- Keeps a swinging vane on its stub and limits its swing to 52 degrees, on a pool robot.
- Datum: hinge axis; the pin enters square to it from one side.
- Stub: 9 mm across, fixed. A 4.1 mm hole runs from the entry side to 1 mm past the axis. There it opens into a window 2.3 mm deep and 5.6 mm long along the hinge.
- Vane hub: bore 9.7 mm at the pin, outside 13 mm. Its slot is 5.1 mm wide, and the slot's ends are shaped to meet a 4 mm round.
- Vane blade: 4 mm thick, its middle plane through the hinge axis. At one end of the swing it stands square to the pin; at the other it leans over the pin's head, 38 degrees from the pin.
- Room: 15 mm from the axis on the entry side.
- Load: a hand may push the blade with 5 N, 120 mm from the hinge, against either end of the swing.
- Fitted once, by hand, without tools.
- Chlorinated water; 30,000 a year.

Fitting by hand from one side suggests a barbed pin. Acetal is springy, slides well against the hub and doesn't rust, though the pool's chlorine slowly makes its surface brittle.

The shank is 4 mm across. A 5 N push gives 600 N mm, or 105 N where the hub's wall meets the pin, 5.7 mm from the axis. The pin bends over 1.2 mm outside the stub: 126/6.3 = 20 MPa, even if nothing else shares the load.

A 1.6 mm slit makes two legs. It ends 4 mm from the axis, inside the stub, so the section that bends is whole. Each barb stands out 0.45 mm. It is 2 mm wide, so its corners must give 0.45 mm in the round hole, about 3.6% strain for one insertion. The tips of the legs lie 2 mm further on and move 0.71 mm of the 0.8 mm they have. With a 1.2 mm slit and 2.6 mm wide barbs they would have to move 0.78 mm, but would meet after 0.6 mm: the legs would block before the barbs were through, and a hand couldn't be relied on to push the pin home. The barbs open in the window with 0.15 mm of play.

The domed 8 mm head is wider than the hub's slot and starts 8.7 mm from the axis, so the hub turns freely under it. The leaning blade clears the head's edge by 0.2 mm, so the head can't be wider or sit nearer the axis. The mould parts through the pin's axis, so the shank has no taper.

CAD program (build123d, mm):

```python
"""Vane pin. The origin is on the hinge; the head is at +z."""

import math
from build123d import *

DRAFT = 1.5
VANE_PIN_D = 4
BARB_WINDOW = (1, 3.3)


def tan(degrees):
    return math.tan(math.radians(degrees))


def box(x0, x1, y0, y1):
    return [(x0, y0), (x1, y0), (x1, y1), (x0, y1)]


def outline(points, radius=0, z=0, inset=0):
    """A closed outline at height z through the points, set in by inset, with rounded corners."""
    radii = list(radius) if isinstance(radius, (list, tuple)) else [radius] * len(points)
    spots = [Vector(*p, z) for p in points]
    if sum(a.cross(b).Z for a, b in zip(spots, spots[1:] + spots[:1])) < 0:
        spots, radii = spots[::-1], radii[::-1]
    turns = []
    for before, spot, after, r in zip(spots[-1:] + spots, spots, spots[1:] + spots[:1], radii):
        a, b = (before - spot).normalized(), (after - spot).normalized()
        half, convex, middle = math.radians(a.get_angle(b)) / 2, math.copysign(1, b.cross(a).Z), (a + b).normalized()
        spot, r = spot + middle * (convex * inset / math.sin(half)), r and max(r - convex * inset, 0.3)
        turns.append((spot + a * (r / math.tan(half)), spot + middle * (r / math.sin(half) - r), spot + b * (r / math.tan(half)), r))
    edges = []
    for (start, middle, end, r), following in zip(turns, turns[1:] + turns[:1]):
        edges += [Edge.make_three_point_arc(start, middle, end)] if r else []
        edges.append(Edge.make_line(end, following[0]))
    return Wire(edges)


def stack(*outlines):
    """A ruled loft through the outlines, whose flat sides are true planes."""
    loft = Solid.make_loft(list(outlines), ruled=True)
    flat = [face for face in loft.faces() if face.geom_type == GeomType.BSPLINE and face.is_planar]
    return Solid(Shell([Face(face.outer_wire()) if face in flat else face for face in loft.faces()])).fix() if flat else loft


def prism(points, z0, z1, radius=0, draft=DRAFT, inset=0):
    """The outline at z0, drawn to z1; it narrows on the way by the draft."""
    return stack(outline(points, radius, z0, inset), outline(points, radius, z1, inset + abs(z1 - z0) * tan(draft)))


def along(points, x0, x1, radius=0):
    """An end outline (y, z), drawn straight along x."""
    return Plane.YZ * prism(points, x0, x1, radius, 0)


def turned(points, radius=0):
    """The outline (r, z) revolved about z."""
    return Solid.revolve(Plane.XZ * Face(outline(points, radius)), 360, Axis.Z)


def split_tip(tip, barb, root, slit, half):
    """What makes a barbed pin about z springy: a slit from its tip to the root, and two flats on the barb."""
    end = tip + math.copysign(1, tip - root)
    flats = [prism(box(way * half, way * 9, -9, 9), barb, end, draft=0) for way in (-1, 1)]
    return [along(box(-slit / 2, slit / 2, root, end), -9, 9, 0.4 * slit), *flats]


r, barb, tip = VANE_PIN_D / 2, -BARB_WINDOW[0] - 0.15, 0.15 - BARB_WINDOW[1]
with BuildPart() as pin:
    add(turned([(0, tip), (r - 0.3, tip), (r + 0.45, barb - 0.5), (r + 0.45, barb), (r, barb), (r, 8.7), (4, 8.7), (3.9, 10.8), (0, 11.2)], [0] * 7 + [1.4, 0]))
    add(split_tip(tip, barb + 0.2, 4, 1.6, 1), mode=Mode.SUBTRACT)  # the narrow barbs pass the hole before the tips of the legs meet

result = pin.part
```
